Behind a wafer heater's element, at up to 1,250 °C in ultra-high vacuum, a stack of six identical reflectors must keep the heat loss to the rear below a fifth of the unshielded value. The stack lies in a round can of 95 mm bore, with 9.5 mm of height between an insulating disc and the heater's back plate. Two live posts in 8.4 mm insulating sleeves pass through at x = ±36 mm from the axis, and a 1.5 mm temperature sensor passes through the centre. Neighbouring reflectors should touch as little as possible. Production needs 72 pieces a year.

Six equal reflectors pass about one seventh of the heat if all surfaces radiate alike, which is inside the limit of a fifth. Tantalum stands the temperature and the vacuum, and 0.4 mm strip stays flat enough to handle.

Each disc spaces itself. Three dimples on a 76 mm circle rise 1.1 mm, so the pitch is 1.5 mm and the stack takes 9 of the 9.5 mm. Successive discs are laid half a turn round. Their dimples then meet flat sheet and can't nest, and heat crosses at only three small spots.

The disc is 94.6 mm across, 0.2 mm clear of the can on each side. Holes of 8.8 mm clear the sleeves, and a 6 mm hole clears the sensor. Piercing, dimpling and blanking from strip suit these simple shapes, and a punch is needed for the dimples anyway.

CAD program (CadQuery, mm):

```python
"""Heater shield. Three dimples space it from the next one, which lies half a turn round."""

import cadquery as cq

HEATER_POST_X = 36
POST_HOLE = 8.8

HEATER_POSTS = [(-HEATER_POST_X, 0), (HEATER_POST_X, 0)]
SHIELD_D = 94.6
SHIELD_THICK = 0.4
SHIELD_PITCH = 1.5
DIMPLE_D = 4


def dimples(z):
    rise = SHIELD_PITCH - SHIELD_THICK
    cone = cq.Solid.makeCone(DIMPLE_D / 2 + rise, DIMPLE_D / 2, rise)
    return (
        cq.Workplane("XY", origin=(0, 0, z))
        .polarArray(76 / 2, 90, 360, 3)
        .eachpoint(lambda loc: cone.moved(loc), useLocalCoordinates=True)
    )


result = (
    cq.Workplane("XY")
    .circle(SHIELD_D / 2)
    .circle(6 / 2)
    .pushPoints(HEATER_POSTS)
    .circle(POST_HOLE / 2)
    .extrude(SHIELD_THICK)
    .union(dimples(SHIELD_THICK))
    .cut(dimples(0))
)
```
